- Closes the wire channel under a drone's front arm, and holds that corner of the craft off the floor.
- Datum: the arm's pivot axis, x outward along the arm, z up. The floor is at z = -39.5.
- Arm: its underside runs at z = -6.5 as far as x = 14, falls to -10.6 at x = 26 and to -13.2 at x = 64, then stays level. The channel ends in a round motor seat of 10.2 mm radius about (74.7, 6.1), with walls 1.1 mm thick. In plan, an eye of 4.6 mm radius round the pivot runs at 39° into a bar, which lies between y = 2.3 and 11.1 at its root and between 2.3 and 9.9 at the seat. The bar's walls are 1.5 mm thick, and 1.8 outside the crank. The plan holds at z = -6.5; below that the walls spread by 1.5° a side.
- Bosses with 1.35 mm pilot holes stand at (11.7, 6.1), its foot at z = -5.3, and at (78.0, 0.4) and (78.0, 11.8), their feet at z = -12.0. They take self-tapping screws 1.7 x 5, with 90° countersunk heads 3.1 mm across.
- A pivot sleeve of 3.2 mm radius stands at the datum and must stay free.
- The craft weighs 1.6 N. A slanted landing can put all of it, and the shock, on this corner.
- Make 200,000 a year.

Two jobs, one moulding: the leg grows from the cover, so it needs no joint of its own. ABS, injection moulded, is tough enough for a piece that a screwdriver can replace.

The cover is a 1.2 mm strip that follows the arm's underside and lies between its walls with 0.15 mm of play a side at the root. At the seat the play is about 0.3 mm, as the arm's drafted walls stand wider there. It fills the step below the bosses, so it ends flush. It stops 0.3 mm short of the pivot sleeve. Three countersunk holes of 1.9 mm keep the screw heads flush too.

The leg stands under the motor seat, between the two outer screws, which hold it on both sides. It tapers from 7 x 6.2 mm to 4.2 x 3.8 at the floor. The taper is also its draft. A core from above leaves 1 mm walls and a 2 mm sole, which saves weight and avoids a thick lump that would sink.

At the tip, a flat leaves room for a gate's stub.

The model, in CadQuery:

```python
"""Front arm cover B. It is drawn with y reversed, and mirrored into place at the end."""

import math
import cadquery as cq

THIN = 1.1
CLEAR_D = 1.9
FRONT_PIVOT = (24, -32, 39.5)
MOTOR_X = 74.7
BAR_Y = -6.1
NECK_W = 7.6
CRANK = 39
BAR_ROOT_Y = (-11.1, -2.3)  # the bar's two sides where it leaves the crank
BAR_WALL, CRANK_WALL = 1.5, 1.8
EYE_R = 4.6
EYE_H = 6.5
SLEEVE_R = 3.2
SEAT_R = 10.2
SEAT_BOTTOM_Z = -13.2
ARM_UNDER = [(14, -EYE_H), (26, -10.6), (64, SEAT_BOTTOM_Z)]
COVER_T, ROOT_SCREW, SEAT_SCREW_R = 1.2, (11.7, -6.1), 6.6
LEG_X, LEG_TOP, LEG_FOOT = 4.6, (7, 6.2), (4.2, 3.8)


def slope(degrees):
    return math.tan(math.radians(degrees))


def polar(radius, degrees, x=0, y=0):
    return x + radius * math.cos(math.radians(degrees)), y + radius * math.sin(math.radians(degrees))


def along(line, x):
    """Height at x of a line given by its corners; level beyond its ends."""
    for (x0, z0), (x1, z1) in zip(line, line[1:]):
        if x0 <= x <= x1:
            return z0 + (z1 - z0) * (x - x0) / (x1 - x0)
    return line[0][1] if x < line[0][0] else line[-1][1]


def rect(x0, x1, y0, y1, r=0):
    return [(x0, y0, r), (x1, y0, r), (x1, y1, r), (x0, y1, r)]


def outline(points, inset=0, z=0):
    """A closed wire through corners (x, y) or (x, y, radius), anticlockwise, moved inward by inset (one value, or one a corner)."""
    corners, spots = [], [cq.Vector(p[0], p[1], 0) for p in points]
    for k, (p, spot) in enumerate(zip(points, spots)):
        a, b = (spot - spots[k - 1]).normalized(), (spots[(k + 1) % len(spots)] - spot).normalized()
        by, turn = inset[k] if isinstance(inset, list) else inset, math.atan2(a.cross(b).z, a.dot(b))
        inward = cq.Vector(-a.y - b.y, a.x + b.x, 0).normalized()
        spot = spot + inward * (by / math.cos(turn / 2))
        r = max(p[2] - math.copysign(1, turn) * by, 0.2) if len(p) > 2 and p[2] else 0
        run = r * math.tan(abs(turn) / 2)
        corners.append((spot - a * run, spot + inward * math.copysign(r / math.cos(turn / 2) - r, turn), spot + b * run))
    last = corners[-1][2]
    wire = cq.Workplane("XY", origin=(0, 0, z)).moveTo(last.x, last.y)
    for start, middle, end in corners:
        if (start - last).Length > 1e-6:
            wire = wire.lineTo(start.x, start.y)
        if (end - start).Length > 1e-6:
            wire = wire.threePointArc((middle.x, middle.y), (end.x, end.y))
        last = end
    return wire.close()


def root_outline():
    """The eye and the crank, as far as the bar."""
    corner = lambda side: polar(EYE_R * math.sqrt(2), 180 - CRANK - 45 * side)
    bend = lambda side: (corner(side)[0] + (corner(side)[1] - BAR_ROOT_Y[side > 0]) / slope(CRANK), BAR_ROOT_Y[side > 0])
    return [(*corner(1), EYE_R), (*corner(-1), EYE_R), (*bend(-1), 4), (*bend(1), 7)]


def arm_outline():
    """The whole arm in plan: the root and the bar, which flares into the round motor seat."""
    root, flare = root_outline(), 50
    neck = MOTOR_X - (SEAT_R - NECK_W / 2 * math.cos(math.radians(flare))) / math.sin(math.radians(flare))
    seat = [(*polar(SEAT_R / math.cos(math.radians(35)), a, MOTOR_X, BAR_Y), SEAT_R) for a in (-105, -35, 35, 105)]
    return root[:3] + [(neck, BAR_Y - NECK_W / 2, 4.5), *seat, (neck, BAR_Y + NECK_W / 2, 4.5)] + root[3:]


def band(lower, upper):
    """All between two side-view lines, across the whole arm."""
    ends = lambda line: [(-40, line[0][1]), *line, (130, line[-1][1])]
    return cq.Workplane("XZ").polyline(ends(lower) + ends(upper)[::-1]).close().extrude(50, both=True)


def lifted(line, by):
    return [(x, z + by) for x, z in line]


def arm_walls(plus=0):
    """The wall's thickness at each corner of the outline: thin round the eye and the seat, thickest outside the crank."""
    return [wall + plus for wall in (THIN, THIN, CRANK_WALL, BAR_WALL, *[THIN] * 4, BAR_WALL, BAR_WALL)]


def cover_screws():
    return [ROOT_SCREW] + [polar(SEAT_SCREW_R, a, MOTOR_X, BAR_Y) for a in (60, -60)]


def leg(inset=0):
    """A front leg, or with an inset its hollow."""
    foot_z, top_z = -FRONT_PIVOT[2], SEAT_BOTTOM_Z + (COVER_T if inset else COVER_T / 2)
    ends = ((LEG_X, LEG_TOP, top_z), (LEG_X + 0.6, LEG_FOOT, foot_z + 2 * inset))
    wires = [
        outline(rect(MOTOR_X + x - a / 2, MOTOR_X + x + a / 2, BAR_Y - b / 2, BAR_Y + b / 2, 1.5), inset, z).val()
        for x, (a, b), z in ends
    ]
    return cq.Workplane(obj=cq.Solid.makeLoft(wires, True))


cover = outline(arm_outline(), arm_walls(plus=0.15)).extrude(-20).intersect(band(ARM_UNDER, lifted(ARM_UNDER, COVER_T)))

# it ends at the sleeve
cover = cover.cut(outline(rect(-8, SLEEVE_R + 0.3, -8, 8)).extrude(-20).rotate((0, 0, 0), (0, 0, 1), -CRANK))

# room for the gate's vestige
cover = cover.cut(outline(rect(MOTOR_X + SEAT_R - THIN - 0.8, MOTOR_X + SEAT_R, BAR_Y - 5, BAR_Y + 5)).extrude(-20))

for x, y in cover_screws():
    z = along(ARM_UNDER, x)
    cover = cover.cut(cq.Workplane("XY", origin=(x, y, z)).circle(CLEAR_D / 2).extrude(2))
    countersink = cq.Solid.makeCone(3.1 / 2, 3.1 / 2 - 0.65, 0.65, cq.Vector(x, y, z), cq.Vector(0, 0, 1))
    cover = cover.cut(cq.Workplane(obj=countersink))

cover = cover.union(leg()).cut(leg(1))

result = cover.mirror("XZ")
```
